- Closes the back of a stepper motor; carries its rear bearing, encoder and two connectors. Datum: the stator's rear face and the shaft's axis, z to the rear, y up.
- Stator: 56 mm square, honed bore 32 H6; winding and board reach z = 8. A 10.9 mm wide socket passes at y = 17.4 to 23.8.
- Bearing 22 x 7 mm from z = 8.5, with 1.7 mm of spring and shim behind it; 35 N radial.
- M3 tie screws at (±23.5, ±15.6), reaching z = 5.5.
- Two connectors, thread M14 x 1 by 7 mm, at x = ±12, z = 17.5, landing at y = 35.5. M3 earth screw at x = 0, z = 4.6, same height.
- Encoder base on z = 19.5: 14 mm register; M2.5 screws on radius 16 at 30, 150 and 270°; 2.4 mm peg at 210°.
- Cover on z = 30, M3 screws at (±22.7, ±22.7).
- Splashed water; 12,000 a year.

Bearing, encoder and stator must share one axis, so I put them on one casting. At 12,000 a year that is die-cast A380, pulled along the shaft, with one slide for the connector holes. The outside parts at z = 12 and drafts 1° each way; cored walls draft 1.5° or more.

A bulkhead 2 mm thick separates winding from encoder, with a window for the socket. On it stands a neck, 27.5 mm across at its end, that holds the bearing and ends in the encoder's register and four bosses.

Machined faces carry 0.4 mm of stock. The 31.98 mm spigot and the 22 H7 seat are turned in one chucking, because their offset comes straight out of the motor's air gap. The pads are 20.4 by 21 mm at the foot, and their tops are milled bright so that the connectors seal and earth there. The rim keeps 2.7 mm of wall under the cover's seal.

The part in CadQuery (millimetres):

```python
"""Rear housing."""

import math
import cadquery as cq

FRAME = 56.4  # across the flats of the castings, at their parting lines
AXIS = FRAME / 2  # from the shaft's axis to those flats
STOCK = 0.4  # left on cast faces that are machined
DRAFT = 1  # outside walls
CORE_DRAFT = 2  # inside walls
ROOT_R = 0.8  # at the floors of cored pockets
LEAD_IN = 0.3  # chamfer on bores, spigots and shaft ends
MOUNT_PITCH = 47.14
TIE_X, TIE_Y = 23.5, 15.6
M3_CORE = 2.5
M25_CORE = 2.05
TAP_RUNOUT = 1.5
BELL_L = 12.5
FLUTE_R = 4.5
FLUTE = MOUNT_PITCH / 2 - FLUTE_R
SHEET, STATOR_SHEETS = 0.5, 70
STACK_L = SHEET * STATOR_SHEETS  # held to half a sheet either way: the die gauges the strip, and stacks by height rather than by count
BORE_D = 32
BEARING_D = 22
BEARING_W = 7
REAR_BEARING_Z = 56
WAVE_H = 1.2
SEAT_SHIM_T = 0.5
SPIGOT_D, SPIGOT_L = BORE_D - 0.02, 1  # g6: centres each casting in the honed bore
ROOM_FLAT, ROOM_CORNER, ROOM_TIE = 25.5, 26.5, 24.8  # axis to the walls: flats, corners, and beside the tie screws
HOUSING_Z = BELL_L + STACK_L
HOUSING_L, HOUSING_PARTING = 30, 12
CORNER_D = 73.4  # round the housing's corners
FLARE_D, FLARE_R = 65.6, 10  # the corners sweep out from those of the stack
DIMPLE_R = 4.6
SEAM_L, SEAM_W, SEAM_H = 38, 0.4, 0.15  # the parting seam, on the side away from the gate
BULKHEAD_Z, BULKHEAD_T = 9.5, 2
WINDOW_W, WINDOW_FROM, WINDOW_TO, WINDOW_FLOOR = 38, 16.8, 24.4, 8.7  # for the phase socket
THROAT_D = 26.5  # cored ahead of the bearing seat
NECK_OUT_D, NECK_L, REGISTER_D = 27.5, 19.5, 14  # the bearing's neck carries the encoder
SEAT_Z = REAR_BEARING_Z - HOUSING_Z
SEAT_MOUTH_Z = SEAT_Z - 1
SEAT_FLOOR_Z = SEAT_Z + BEARING_W + WAVE_H + SEAT_SHIM_T
BASE_SCREW_R, BASE_SCREW_ANGLES, BASE_BOSS_D = 16, (30, 150, 270), 5.6
BASE_PEG_ANGLE, BASE_PEG_HOLE, BASE_PEG_DEPTH = 210, 2.5, 3  # a fourth boss clocks the encoder base
NECK_CLEAR_D = 2 * BASE_SCREW_R + BASE_BOSS_D + 1
CHAMBER_FLAT, CHAMBER_BOSS_R = 25.2, 3.2  # the encoder's room
TIE_TAP, BASE_TAP, COVER_TAP, EARTH_TAP = 7, 5.5, 7, 6  # depths of thread
PAD_X, PAD_Z, PAD_TOP = 12, 17.5, 35.5
PAD_W, PAD_L, PAD_CORNER, PAD_EDGE = 20.4, 21, 1.5, 0.6
PAD_FOOT_R, EARTH_BLEND_R = 1, 1.5
EARTH_Z, EARTH_BOSS_D, EARTH_BOSS_END = 4.6, 7.2, 10.5
EARTH_MARK_X, EARTH_MARK_D, EARTH_MARK_BORE, EARTH_MARK_H = 9, 5, 3.6, 0.3
PORT_D = 14
PORT_PITCH = 1
PORT_FLOOR = 23.3
PORT_CORE = PORT_D - PORT_PITCH
COVER_SCREW = 22.7
TIE_HOLES = [(sx * TIE_X, sy * TIE_Y) for sx in (1, -1) for sy in (1, -1)]
COVER_HOLES = [(sx * COVER_SCREW, sy * COVER_SCREW) for sx in (1, -1) for sy in (1, -1)]


def polar(radius, angle):
    return radius * math.cos(math.radians(angle)), radius * math.sin(math.radians(angle))


def turned(points, angle):
    """Corners (x, y) or (x, y, radius), turned about the axis."""
    c, s = polar(1, angle)
    return [(x * c - y * s, x * s + y * c, *rest) for x, y, *rest in points]


def around(points, count):
    return [p for k in range(count) for p in turned(points, 360 * k / count)]


def both_sides(points):
    """Corners above the x axis, led in by their mirror image."""
    return [(x, -y, *rest) for x, y, *rest in reversed(points)] + points


def slope(height, angle):
    return height * math.tan(math.radians(angle))


def outline(sheet, points, inset=0):
    """A wire on the workplane through corners (x, y) or (x, y, radius). If they run anticlockwise, inset draws it inward; a negative one draws it outward, round sharp corners."""
    corners = []
    for (x0, y0, *_), (x, y, *r), (x1, y1, *_) in zip(points[-1:] + points[:-1], points, points[1:] + points[:1]):
        a, b = math.dist((x0, y0), (x, y)), math.dist((x, y), (x1, y1))
        ax, ay, bx, by = (x - x0) / a, (y - y0) / a, (x1 - x) / b, (y1 - y) / b
        spread = 1 + ax * bx + ay * by
        bend = (ax * by - ay * bx) / spread  # tangent of half the turn, positive to the left
        radius = sum(r) - math.copysign(inset, bend)
        reach = abs(bend) * max(radius, 0)
        x, y = x - inset * (ay + by) / spread, y + inset * (ax + bx) / spread
        corners.append(((x - ax * reach, y - ay * reach), (x + bx * reach, y + by * reach)))
    at = corners[-1][1]
    path = sheet.moveTo(*at)
    for start, end in corners:
        if math.dist(at, start) > 1e-6:
            path = path.lineTo(*start)
        if math.dist(start, end) > 1e-6:
            path = path.tangentArcPoint(end, relative=False)
        at = end
    return path.close()


def drafted(points, start, end, angle):
    """The outline at z = start, drawn to z = end and narrowing on its way."""
    near = outline(cq.Workplane(origin=(0, 0, start)), points)
    far = outline(cq.Workplane(origin=(0, 0, end)), points, slope(abs(end - start), angle))
    return cq.Workplane(obj=cq.Solid.makeLoft([near.val(), far.val()], True))


def revolved(points):
    """A ring or shaft from its half section, as corners (diameter, z) or (diameter, z, radius)."""
    return outline(cq.Workplane("XZ"), [(d / 2, *rest) for d, *rest in points]).revolve(360, (0, 0), (0, 1))


def cone(d, start, end, angle):
    """A round of diameter d at z = start that narrows toward z = end."""
    return revolved([(0, start), (d, start), (d - 2 * slope(abs(end - start), angle), end), (0, end)])


def blind_hole(d, core, tapped):
    """A tapped hole down from z = 0: thread, rest of the drilled hole and the drill's point."""
    drilled = tapped + TAP_RUNOUT
    return revolved([(0, 0), (d, 0), (d, -tapped), (core, -tapped), (core, -drilled), (0, -drilled - slope(core / 2, 20))])


def room_corners():
    """The room for the end turns, which steps in beside the tie screws."""
    corner, tie = ROOM_CORNER * math.sqrt(2), ROOM_TIE * math.sqrt(2)
    quarter = [(ROOM_FLAT, 11.6, 1.2), (tie - 12.2, 12.2, 1.2), (20, tie - 20, 1.2), (19.4, corner - 19.4, 1.2), (corner - ROOM_FLAT, ROOM_FLAT, 1.5)]
    half = both_sides(quarter)
    return half + turned(half, 180)


def chamber_corners(flat, inset, inside_r, outside_r):
    """A square room whose corners give way to the cover screws."""
    return around([(flat, inset, inside_r), (inset, inset, outside_r), (inset, flat, inside_r)], 4)


def spigot_cut(face, way):
    """What the lathe takes off the stack's seat and off the spigot, which stands toward way."""
    tip = face + way * SPIGOT_L
    return revolved([(90, face), (SPIGOT_D, face), (SPIGOT_D, tip - way * LEAD_IN), (SPIGOT_D - 2 * LEAD_IN, tip), (0, tip), (0, tip + way), (90, tip + way)])


def upright(body, x, z, y=0.0):
    """The body put on top of the housing, with its z pointing up."""
    return body.rotate((0, 0, 0), (1, 0, 0), -90).translate((x, y, z))


def housing_room():
    """The cored room for the end turns and the connection board."""
    boss = SPIGOT_D + 2 * STOCK + 2 * slope(BULKHEAD_Z - ROOT_R + SPIGOT_L, CORE_DRAFT)
    tip = -SPIGOT_L
    room = drafted(room_corners(), -STOCK, BULKHEAD_Z, CORE_DRAFT).faces(">Z").edges().fillet(ROOT_R)
    return room.cut(revolved([(0, BULKHEAD_Z), (boss + 2 * ROOT_R, BULKHEAD_Z), (boss, BULKHEAD_Z - ROOT_R), (SPIGOT_D + 2 * STOCK, tip), (0, tip)]))


def housing_bore():
    """Throat, bearing seat and the encoder's register, as they are cored."""
    mouth, step, floor = -SPIGOT_L, SEAT_MOUTH_Z - 0.6, SEAT_FLOOR_Z - STOCK
    d = BEARING_D - 0.6
    return revolved([(0, mouth), (THROAT_D, mouth), (THROAT_D - 2 * slope(step - mouth, 3), step - 1, ROOT_R), (d, step), (d - 2 * slope(floor - step, CORE_DRAFT), floor, ROOT_R),
                     (REGISTER_D - 0.6, floor), (REGISTER_D - 1, NECK_L + STOCK), (0, NECK_L + STOCK)])


def neck_outline(z, grown=0):
    """The back of the bearing's neck, with bosses for the encoder's three screws and its peg."""
    neck, boss, blend = NECK_OUT_D / 2 + grown, BASE_BOSS_D / 2 + grown, 1.5 - grown
    side = boss + blend
    out = math.sqrt((neck + blend) ** 2 - side ** 2)
    share = neck / (neck + blend)
    half = [(BASE_SCREW_R, boss), (out, boss), (out * share, side * share)]
    corners = [(x, -y) for x, y in reversed(half)] + half
    bosses = [turned(corners, angle) for angle in sorted((*BASE_SCREW_ANGLES, BASE_PEG_ANGLE))]
    path = cq.Workplane(origin=(0, 0, z)).moveTo(*bosses[0][1])
    for this, following in zip(bosses, bosses[1:] + bosses[:1]):
        path = (
            path.lineTo(*this[2])
            .tangentArcPoint(this[3], relative=False)
            .lineTo(*this[4])
            .tangentArcPoint(this[5], relative=False)
            .tangentArcPoint(following[0], relative=False)
            .tangentArcPoint(following[1], relative=False)
        )
    return path.close()


def housing_chamber():
    """The cored room for encoder and leads, and the window through the bulkhead."""
    floor, rim = BULKHEAD_Z + BULKHEAD_T, HOUSING_L + STOCK
    window = [(x, y, 1.5) for x, y in ((WINDOW_W / 2, WINDOW_FROM), (WINDOW_W / 2 - 2, WINDOW_TO), (2 - WINDOW_W / 2, WINDOW_TO), (-WINDOW_W / 2, WINDOW_FROM))]
    foot = neck_outline(floor, slope(NECK_L + STOCK - floor, CORE_DRAFT))
    neck = cq.Solid.makeLoft([foot.val(), neck_outline(NECK_L + STOCK).val()], True)
    room = drafted(chamber_corners(CHAMBER_FLAT, COVER_SCREW - CHAMBER_BOSS_R, 1.8, CHAMBER_BOSS_R), rim, floor, 1.5).cut(cq.Workplane(obj=neck))
    room = room.faces("<Z").edges().fillet(ROOT_R)
    return room.union(drafted(window, floor + ROOT_R, WINDOW_FLOOR, 3))


def footed(points, far_z, edge=0):
    """The outline raised on top of the housing, drawn with z up. Its foot blends into a sole within the wall, level with the outside at far_z."""
    sole = AXIS - slope(abs(far_z - HOUSING_PARTING), DRAFT)
    body = drafted(points, AXIS - 1, PAD_TOP + STOCK, 1.5)
    if edge:
        body = body.faces(">Z").edges().chamfer(edge)
    body = body.union(outline(cq.Workplane(origin=(0, 0, sole)), points, -1.1 * PAD_FOOT_R).extrude(-1))
    foot = body.faces("|Z").faces(">Z[-2]").val().innerWires()[0]
    return body.newObject(foot.Edges()).fillet(PAD_FOOT_R)


def connector_block():
    """Two pads, and the earth boss that blends into their fronts. Drawn with z up; y runs toward the stator."""
    front, wing = PAD_Z - PAD_L / 2 + 0.05, EARTH_BOSS_D + 2 * EARTH_BLEND_R + 0.8
    half_pad = both_sides([(PAD_W / 2, PAD_L / 2 - PAD_CORNER), (PAD_W / 2 - PAD_CORNER, PAD_L / 2)])
    boss_r = EARTH_BOSS_D / 2
    half_boss = [(wing / 2, -EARTH_BOSS_END), (wing / 2, -front), (boss_r, -front, EARTH_BLEND_R), (boss_r, boss_r - EARTH_Z, boss_r)]
    pad = footed(half_pad + turned(half_pad, 180), HOUSING_L + STOCK, PAD_EDGE + STOCK)
    boss = footed(half_boss + [(-x, *rest) for x, *rest in reversed(half_boss)], -2 * STOCK)
    return pad.translate((PAD_X, -PAD_Z, 0)).union(pad.translate((-PAD_X, -PAD_Z, 0))).union(boss)


def earth_mark():
    """The raised ring beside the earth boss, drawn with z up."""
    foot, top = AXIS - 1, AXIS + EARTH_MARK_H - 0.1
    return revolved([(EARTH_MARK_BORE - 0.5, foot), (EARTH_MARK_D + 0.5, foot), (EARTH_MARK_D, top), (EARTH_MARK_BORE, top)])


def connector_core():
    return cone(PORT_CORE - 0.6, PAD_TOP + STOCK, PORT_FLOOR - 0.5, CORE_DRAFT)


def housing_case(end):
    """The case from its parting line to z = end: a square with its corners turned off."""
    square = drafted(around([(AXIS, AXIS)], 4), HOUSING_PARTING, end, DRAFT)
    return square.intersect(cone(CORNER_D, HOUSING_PARTING, end, DRAFT))


def housing_outside():
    body = housing_case(-STOCK).union(housing_case(HOUSING_L + STOCK))
    body = body.cut(cq.Workplane("XZ").moveTo(FLARE_D / 2 + FLARE_R, -2 * STOCK).circle(FLARE_R).revolve(360, (0, 0), (0, 1)))
    dimple = (
        cq.Workplane()
        .box(20, 20, 20, centered=False)
        .edges()
        .fillet(DIMPLE_R)
        .translate((FLUTE - 0.1, FLUTE - 0.1, DIMPLE_R - STOCK - 0.3 - 20))
    )
    for k in range(4):
        body = body.cut(dimple.rotate((0, 0, 0), (0, 0, 1), 90 * k))
    body = body.union(cone(SPIGOT_D + 2 * STOCK + 2 * slope(SPIGOT_L - STOCK, CORE_DRAFT), -STOCK, -SPIGOT_L, CORE_DRAFT))
    body = body.union(upright(connector_block(), 0, 0))
    body = body.union(upright(earth_mark(), EARTH_MARK_X, EARTH_Z - 1))
    seam = (
        cq.Workplane("XZ", origin=(-FRAME / 2, 0, HOUSING_PARTING))
        .polyline([(SEAM_H, -SEAM_W), (SEAM_H, SEAM_W), (-SEAM_H, 0)])
        .close()
        .extrude(SEAM_L / 2, both=True)
    )
    return body.union(seam)


def rear_housing_casting():
    housing = housing_outside().cut(housing_room()).cut(housing_bore()).cut(housing_chamber())
    for x in (PAD_X, -PAD_X):
        housing = housing.cut(upright(connector_core(), x, PAD_Z))
    return housing


housing = rear_housing_casting().cut(spigot_cut(0, -1))
# bearing seat 22 H7 and the encoder's register, in line with the spigot
housing = housing.cut(revolved([(0, SEAT_MOUTH_Z - 1.5), (BEARING_D + 3, SEAT_MOUTH_Z - 1.5), (BEARING_D, SEAT_MOUTH_Z), (BEARING_D, SEAT_FLOOR_Z), (REGISTER_D, SEAT_FLOOR_Z), (REGISTER_D, NECK_L - LEAD_IN),
                                (REGISTER_D + 2 * LEAD_IN, NECK_L), (NECK_CLEAR_D, NECK_L), (NECK_CLEAR_D, HOUSING_L), (90, HOUSING_L),
                                (90, HOUSING_L + 1), (0, HOUSING_L + 1)]))
housing = housing.cut(upright(cq.Workplane().box(FRAME, FRAME, 1, centered=(True, True, False)), 0, PAD_Z, PAD_TOP))
housing = housing.cut(
    cq.Workplane("XZ", origin=(0, PAD_TOP, PAD_Z))
    .pushPoints([(PAD_X, 0), (-PAD_X, 0)])
    .circle(PORT_D / 2)
    .extrude(PAD_TOP - PORT_FLOOR + 1)
)  # M14 x 1, for the connectors
housing = housing.cut(upright(blind_hole(3, M3_CORE, EARTH_TAP), 0, EARTH_Z, PAD_TOP))
for x, y in TIE_HOLES:
    housing = housing.cut(blind_hole(3, M3_CORE, TIE_TAP).rotate((0, 0, 0), (1, 0, 0), 180).translate((x, y, 0)))
for x, y in COVER_HOLES:
    housing = housing.cut(blind_hole(3, M3_CORE, COVER_TAP).translate((x, y, HOUSING_L)))
for a in BASE_SCREW_ANGLES:
    housing = housing.cut(blind_hole(2.5, M25_CORE, BASE_TAP).translate((*polar(BASE_SCREW_R, a), NECK_L)))
peg_hole = revolved([(0, 0), (BASE_PEG_HOLE, 0), (BASE_PEG_HOLE, -BASE_PEG_DEPTH), (0, -BASE_PEG_DEPTH - slope(BASE_PEG_HOLE / 2, 20))])
housing = housing.cut(peg_hole.translate((*polar(BASE_SCREW_R, BASE_PEG_ANGLE), NECK_L)))

result = housing
```
